Where a drone's arm tube enters its motor pod, rain must be kept out of the joint. The tube is 28.575 mm in diameter and runs into a round sleeve of 32 mm outside diameter. At the sleeve's mouth, which is the datum, the gap round the tube opens to about 0.6 mm. Rivet heads on the sleeve begin 3.8 mm behind the mouth; on the other side the tube is clear, and the seal can be slipped along it from its far end. There is no load but vibration and rotor wash, in sun and drizzle. The yearly need is 1,200.

The seal has to grip two diameters at once, so I make it a stepped ring that straddles the mouth. It reaches 2 mm along the tube and 2 mm back over the sleeve, which stays clear of the rivet heads.

It grips by its own stretch, and adhesive on the tube keeps it in place. The bores are 27.3 mm for the tube and 31.4 mm for the sleeve, so the rubber is stretched by 4.7 % and 1.9 %. The step between the bores lies against the sleeve's end face and covers the gap.

The outside is 35 mm with 1 mm rounded edges. That leaves 1.8 mm of wall over the sleeve, enough to survive being pulled into place. EPDM resists sun and water. A stepped bore can't be cut from flat sheet in one stroke, and 1,200 a year justify a small compression mould.

The model, in build123d:

```python
"""Socket seal."""

from build123d import *

ARM_D = 28.575
SOCKET_D = 32
SEAL_D, SEAL_L, SEAL_LAP, SEAL_STRETCH = 35, 2, 2, 0.2  # a boot, stretched over the tube and the socket's end by this share of its wall
UP = (Align.CENTER, Align.CENTER, Align.MIN)
DOWN = (Align.CENTER, Align.CENTER, Align.MAX)

with BuildPart() as seal:
    with Locations((0, 0, -SEAL_LAP)):
        Cylinder(SEAL_D / 2, SEAL_L + SEAL_LAP, align=UP)
    fillet(seal.edges().filter_by(GeomType.CIRCLE), 1)
    for seat, align in ((ARM_D, UP), (SOCKET_D, DOWN)):
        Cylinder(round(seat - SEAL_STRETCH * (SEAL_D - seat), 1) / 2, SEAL_L + SEAL_LAP, align=align, mode=Mode.SUBTRACT)

result = seal.part
```
